Two of these hold down the battery of an indoor robot. The battery must still slide out lengthwise beneath them, with both left in place. Heights are from the floor plate, widths from the battery's centre line.

- Battery: 110 mm wide, top at 137 mm, 7.5 kg.
- A 3 mm felt pad, 64 mm wide, lies between the battery and this part.
- Floor plate: M5 threads at ±68 mm.
- Load on each: 110 N upward when the robot drops off a sill, 15 N sideways in turns.
- A deck lies at 146 mm.
- On each side a moving bar passes 63 mm from the centre line, as low as 10 mm above the plate.
- 4,000 a year.

The battery has to pass through endwise, so the strap is a hat: two legs, a level top, and feet turned outward to the threads. It is bent from 30 × 2 mm strip on a bar bender, then drilled and zinc plated. Strip stock leaves almost no waste and needs no cutting of outlines.

The legs stand 0.3 mm off the battery on each side. The top leaves 3.5 mm above it, which is the felt plus 0.5 mm, so the pack slides freely. The strap's upper face is at 142.5 mm, under the deck, and its legs end 57.3 mm from the centre line, nearly 6 mm inside the moving bars.

With 110 N spread over the pad, the top bends with 2.2 N m, or 110 MPa, which DC01 bears. Sideways, 15 N at the battery's mid-height makes about 58 MPa in one leg. The feet have 6.6 mm holes for M5 screws, which take up bending tolerance.

The part in CadQuery (millimetres):

```python
"""Battery strap. Heights count from the ground under the robot, so the floor plate's top is at z = 41."""

import cadquery as cq

CLEAR = {3: 3.4, 4: 4.5, 5: 5.5, 6: 6.6, 8: 9}  # ISO 273 medium
PLATE_Z = 36
PLATE_T = 5
PLATE_TOP = PLATE_Z + PLATE_T
SIDES = (1, -1)
BATTERY = (300, 110, 120)
TRAY_T = 5
PAD_T = 3
BED_T = 12
BATTERY_Z = PLATE_TOP + TRAY_T + BED_T
STRAP_W = 30
STRAP_T = 2
STRAP_FOOT_Y = 68
STRAP_PLAY = 0.5

inner_y = BATTERY[1] / 2 + 0.3
outer_y = inner_y + STRAP_T
tip_y = STRAP_FOOT_Y + 9
inner_top = BATTERY_Z + BATTERY[2] + STRAP_PLAY + PAD_T
outer_top = inner_top + STRAP_T
foot_top = PLATE_TOP + STRAP_T
inner_r, outer_r = STRAP_T, 2 * STRAP_T  # each inside radius is the sheet's thickness

strap = (
    cq.Workplane("YZ")
    .moveTo(0, outer_top)
    .lineTo(outer_y - outer_r, outer_top)
    .tangentArcPoint((outer_r, -outer_r))
    .lineTo(outer_y, foot_top + inner_r)
    .tangentArcPoint((inner_r, -inner_r))
    .lineTo(tip_y, foot_top)
    .lineTo(tip_y, PLATE_TOP)
    .lineTo(inner_y + outer_r, PLATE_TOP)
    .tangentArcPoint((-outer_r, outer_r))
    .lineTo(inner_y, inner_top - inner_r)
    .tangentArcPoint((-inner_r, inner_r))
    .lineTo(0, inner_top)
    .mirrorY()
    .extrude(STRAP_W / 2, both=True)
)

holes = (
    cq.Workplane("XY", origin=(0, 0, PLATE_TOP))
    .pushPoints([(0, side * STRAP_FOOT_Y) for side in SIDES])
    .circle(CLEAR[6] / 2)
    .extrude(STRAP_T)
)

result = strap.cut(holes)
```
